Air must not slip past a small piston that measures out 10 to 300 µL in a 5.0 mm plastic bore over 22.3 mm of travel. The seal sits in a groove in the piston, 2.2 mm across at its floor and 1.9 mm high from its lower face, with a 3.2 mm land below, over which the seal is fitted, and a 4.6 mm land above; the piston then enters the bore through a funnel that narrows from 6.1 to 5.0 mm in 1.3 mm. Springs with 14 N lift eight such pistons together, so each seal may drag with no more than 1.7 N even when its grease has gone, and the 96,000 made each year are steamed at 121 °C in place.

A solid ring squeezed between piston and bore would drag more, so I use a lip that bends. Silicone bears the steam and is soft enough to stretch over the 3.2 mm land, 1.6 times the seal's own bore.

- **Hub:** a 2.0 mm bore on the 2.2 mm seat grips with 10% stretch. The hub is 2.0 mm high in a 1.9 mm groove, so it also seals against the groove's faces and can't shift when the stroke reverses.
- **Lip:** it is 5.32 mm across as moulded, so the bore bends it in by 0.16 mm a side. It touches with an edge only 0.25 mm high, which keeps the drag down.
- **Gap behind the lip:** it opens downward, 0.9 mm deep and 0.45 mm wide at its mouth, and gives the lip room to bend. Pressure during dispensing spreads the lip against the bore.

CAD program (CadQuery, mm):

```python
"""Lip seal. Drawn as moulded: its hub is stretched onto the piston, and the bore bends its thin, greased lip in"""

import cadquery as cq

BORE = 5
SEAL_H = 2
SEAL_BORE = 2
SQUEEZE = 0.16

bore, lip = SEAL_BORE / 2, BORE / 2 + SQUEEZE
seal = (
    cq.Workplane("XZ")
    .polyline([
        (bore, 0), (1.6, 0), (1.65, 1.2), (1.8, 1.2), (lip - 0.6, 0.3), (lip, 0.3),
        (lip, 0.55), (2.45, 0.8), (2.3, 1.4), (2.2, SEAL_H), (bore, SEAL_H),
    ])
    .close()
    .revolve(360, (0, 0, 0), (0, 1, 0))
)

result = seal
```
